- A chain idler's stud slides in an upright slot in a robot's side wall. Cover slot and nut, so that no 12 mm finger gets in.
- Datum: midpoint between two M4 tapped holes, 22 mm apart, in a flat steel web below the slot; depth is measured outward from the web.
- The stud's axis moves between 40.7 and 140.7 above the datum. The stud ends 20 mm out. Its nut has a flange 34.5 across.
- The slot runs from 31 to 150 above the datum.
- Flanges stand on both sides of the web, 15 high, inner faces 53.9 apart; the flat between their bends is 46.9 wide.
- A ledge lies 186 above the datum, and a turning tyre 57 mm out.
- Mud and rain; taken off to set the chain.
- 80 a year.

The web's own flanges already guard much of the sides, so a bent strip can do the rest. It is 3 mm steel, laser-cut, tumbled so that the coat holds on its edges, bent three times to 3.5 mm inside radius and powder coated.

At 45.9 mm wide it lies flat between the flanges' bends. The strip bridges the slot with its underside 23 mm from the web, 3 mm beyond the stud's end. Between flange and strip only about 9 mm is open at each side, too little for a 12 mm finger as long as the strip stays put.

Inside, it is 144 mm long. The nut's flange keeps about 4 and 6 mm at the ends of its travel, so the cover fits at any chain setting.

A foot at the lower end takes both M4 screws. The upper leg stops 3 mm short of the web and isn't fastened, so the strip's own stiffness has to hold that end down. In 1.2 mm aluminium it is too springy to keep a finger out: 1 N outward lifts it nearly 4 mm, and the gap at the sides grows from 9 to over 12 mm. The 3 mm steel is 48 times as stiff, 3 times for the metal and 16 times for the thickness. Lifting the end by the 3.3 mm that open the gap to 12 mm takes about 0.83 N in the aluminium, and so about 40 N in the steel. Two screws out, and the nut is free for a spanner.

The model, in CadQuery:

```python
"""Idler cover. y is up and z outward.

The origin lies 72 above the brief's datum, and 3.04 (PLATE) behind the web's outer face.
"""

import math
import cadquery as cq

PLATE = 3.04  # the web's thickness, and the strip's
PLATE_R = 3.5  # inside bend radius of both
M4_HOLE = 4.5
TYRE_R = 203
AXLE_Z = TYRE_R
CHAIN_PITCH = 19.05
TEETH = 20
IDLER_TEETH = 13
PITCH_R, IDLER_R = (CHAIN_PITCH / 2 / math.sin(math.pi / teeth) for teeth in (TEETH, IDLER_TEETH))
IDLER_Z = AXLE_Z + PITCH_R + IDLER_R
IDLER_TRAVEL = 100
IDLER_STUD_L = 26
IDLER_TRACK, IDLER_TRACK_Z = (60, 18, 200), 235  # a channel that stiffens the slotted wall: width, flange, length
IDLER_COVER_SCREWS = [(-11, -72), (11, -72)]  # from the track's middle

foot, low, top, high = IDLER_COVER_SCREWS[0][1] - 12, IDLER_Z - IDLER_TRAVEL - IDLER_TRACK_Z - 21, IDLER_Z - IDLER_TRACK_Z + 23, IDLER_STUD_L
section = [
    (foot, PLATE),
    (low, PLATE),
    (low, high),
    (top, high),
    (top, PLATE + 3),
    (top + PLATE, PLATE + 3),
    (top + PLATE, high + PLATE),
    (low - PLATE, high + PLATE),
    (low - PLATE, 2 * PLATE),
    (foot, 2 * PLATE),
]
cover = cq.Workplane("YZ").polyline(section).close().extrude(IDLER_TRACK[0] / 2 - PLATE - PLATE_R - 0.5, both=True)

# the three bends
insides = [(low - PLATE, 2 * PLATE), (low, high), (top, high)]
outsides = [(low, PLATE), (low - PLATE, high + PLATE), (top + PLATE, high + PLATE)]
for corners, radius in [(insides, PLATE_R), (outsides, PLATE_R + PLATE)]:
    bends = [cover.edges("|X").edges(cq.selectors.NearestToPointSelector((0, y, z))).val() for y, z in corners]
    cover = cover.newObject(bends).fillet(radius)

screws = cq.Workplane("XY").pushPoints(IDLER_COVER_SCREWS).circle(M4_HOLE / 2).extrude(2 * PLATE)
result = cover.cut(screws)
```
